Design the propeller for two of the four motors on a racing quadcopter. It turns counter-clockwise, seen from the side toward which it pulls.

- Race class limit: 127 mm across.
- Thrust: 15 N at 30,000 rpm.
- It sits on a flat motor seat 11 mm across. An M5 shaft stands 13 mm above that seat.
- A flanged lock nut, 11.8 mm across the flange and 6 mm high, clamps it and must be fully on the thread. There is no key or pin.
- It strikes gates and grass, and should bend rather than shatter.
- Pilots change it at the field.
- 6,000 a year of this hand.

With the diameter capped at 127 mm, I use three blades for more blade area than two. Polycarbonate is tough enough for the knocks, and injection moulding repeats the aerofoil.

The pitch is about 100 mm from a radius of 40 mm outward. At 30,000 rpm the tips run at 2π x 500 x 0.0634 = 199 m/s. The blades thin from 5 mm inside the hub to 1.3 mm at the tip, with a 1.2 mm fillet where they leave the hub. Their strength at speed is still to be tested.

The hub is 6.5 mm high: with the 6 mm nut that makes 12.5 mm of the 13 mm shaft. It is 13 mm across, wider than both the seat and the nut's flange, and friction carries the torque. The bore is 5.1 mm.

Seen along the axis the blades do not overlap, so two mould halves can part along their edges. The hub's side bulges slightly to give draft both ways. Three pockets 4 mm deep even out its walls, and the 0.5 mm trailing edge is thick enough to fill.

The part in FreeCAD (millimetres):

```python
"""Propeller CCW. Hub on z = 0, thrust along +z, blades blended into it. The flanged lock nut clamps the hub on the bell's seat, and friction carries the torque."""

import math

import FreeCAD as App
import Part
from FreeCAD import Vector

HUB_D, HUB_H, HUB_BORE = 13, 6.5, 5.1
HUB_BARREL, ROOT_FILLET = 100, 1.2  # the hub's side bulges with this radius, for draft both ways
HUB_POCKET, HUB_POCKET_R, HUB_POCKET_DEEP = (3.4, 1.5), 4.4, 4
BLADE = [  # radius, trailing edge, leading edge, rise between them, thickness; the root swells into the hub
    (3.5, -4.8, 5, 1, 5), (6, -4.1, 4.9, 2.6, 4), (9, -4.2, 5.4, 3.8, 3.1), (13, -4.6, 6.3, 4.7, 2.5), (20, -4.8, 7.6, 5.3, 1.9), (30, -3.7, 8.1, 5.1, 1.6), (40, -2.3, 8, 4.1, 1.4),
    (50, -1.1, 7.8, 2.9, 1.3), (57, -0.4, 7, 2.1, 1.3), (61, -0.1, 5.2, 1.4, 1.3), (63.4, 0, 1.8, 0.5, 1.3)]
AEROFOIL = [(0.12, 0.75), (0.5, 1), (0.85, 0.94), (0.96, 0.62)]  # share of the chord from the trailing edge, share of the thickness
CAMBER = 0.04
BLADE_EDGE = 0.5  # the trailing edge's thickness, enough to fill
DRAFT = 1

ORIGIN, Z_AXIS = Vector(0, 0, 0), Vector(0, 0, 1)


def camber_line(trail, lead, rise, t):
    """Across and up, at the share t of a blade's chord."""
    return trail + (lead - trail) * t, HUB_H / 2 + rise * (t - 0.5) + 4 * CAMBER * (lead - trail) * t * (1 - t)


def blade_section(radius, trail, lead, rise, thick):
    """A cambered aerofoil with a round nose and a thin trailing edge."""
    half = [(0, BLADE_EDGE / 2)] + [(t, full * thick / 2) for t, full in AEROFOIL]
    points = [Vector(radius, *camber_line(trail, lead, rise, t)) + Vector(0, 0, up) for t, up in half + [(1, 0)] + [(t, -up) for t, up in reversed(half)]]
    curve = Part.BSplineCurve()
    curve.interpolate(points)
    return Part.Wire([curve.toShape(), Part.makeLine(points[-1], points[0])])


def unify(shape):
    """Merge neighbouring faces and edges that share their geometry, surfaces of revolution too."""
    tool = Part.ShapeUpgrade.UnifySameDomain(shape, True, True, True)
    tool.build()
    return tool.shape()


blade = Part.makeLoft([blade_section(*row) for row in BLADE], True, False, False, 8)

# the hub starts taller than it ends, so that the root fillets have room
hub_end_r = HUB_D / 2 - HUB_BARREL + math.sqrt(HUB_BARREL**2 - HUB_H**2)
hub_bottom = Vector(hub_end_r, 0, -HUB_H / 2)
hub_top = Vector(hub_end_r, 0, 1.5 * HUB_H)
hub_side = Part.Arc(hub_bottom, Vector(HUB_D / 2, 0, HUB_H / 2), hub_top).toShape()
hub_ends = Part.makePolygon([hub_top, Vector(0, 0, 1.5 * HUB_H), Vector(0, 0, -HUB_H / 2), hub_bottom])
propeller = Part.Face(Part.Wire([hub_side] + hub_ends.Edges)).revolve(ORIGIN, Z_AXIS, 360)
propeller = propeller.rotated(ORIGIN, Z_AXIS, 60)  # seam between two blades
for angle in (0, 120, 240):
    propeller = propeller.fuse(blade.rotated(ORIGIN, Z_AXIS, angle))
propeller = unify(propeller)

# only the blade roots lie wholly within this box
roots = App.BoundBox(-HUB_D, -HUB_D, -HUB_H / 4, HUB_D, HUB_D, 1.25 * HUB_H)
propeller = propeller.makeFillet(ROOT_FILLET, [edge for edge in propeller.Edges if roots.isInside(edge.BoundBox)])
propeller = propeller.common(Part.makeCylinder(2 * BLADE[-1][0], HUB_H))

# a drafted slot: a wedge between two half cones
pocket_r = HUB_POCKET[1] / 2
pocket_top_r = pocket_r - HUB_POCKET_DEEP * math.tan(math.radians(DRAFT))
straight = HUB_POCKET[0] - HUB_POCKET[1]
wedge = Part.Face(Part.makePolygon([
    Vector(-pocket_r, -straight / 2, 0),
    Vector(pocket_r, -straight / 2, 0),
    Vector(pocket_top_r, -straight / 2, HUB_POCKET_DEEP),
    Vector(-pocket_top_r, -straight / 2, HUB_POCKET_DEEP),
    Vector(-pocket_r, -straight / 2, 0),
])).extrude(Vector(0, straight, 0))
pocket_end = Part.makeCone(pocket_r, pocket_top_r, HUB_POCKET_DEEP, Vector(0, straight / 2, 0), Z_AXIS, 180)
pocket = wedge.multiFuse([pocket_end, pocket_end.rotated(ORIGIN, Z_AXIS, 180)]).removeSplitter()
pocket = pocket.translated(Vector(HUB_POCKET_R, 0, 0))
for angle in (60, 180, 300):
    propeller = propeller.cut(pocket.rotated(ORIGIN, Z_AXIS, angle))
bore = Part.makeCylinder(HUB_BORE / 2, HUB_H)

result = unify(propeller.cut(bore))
Part.show(result)
```
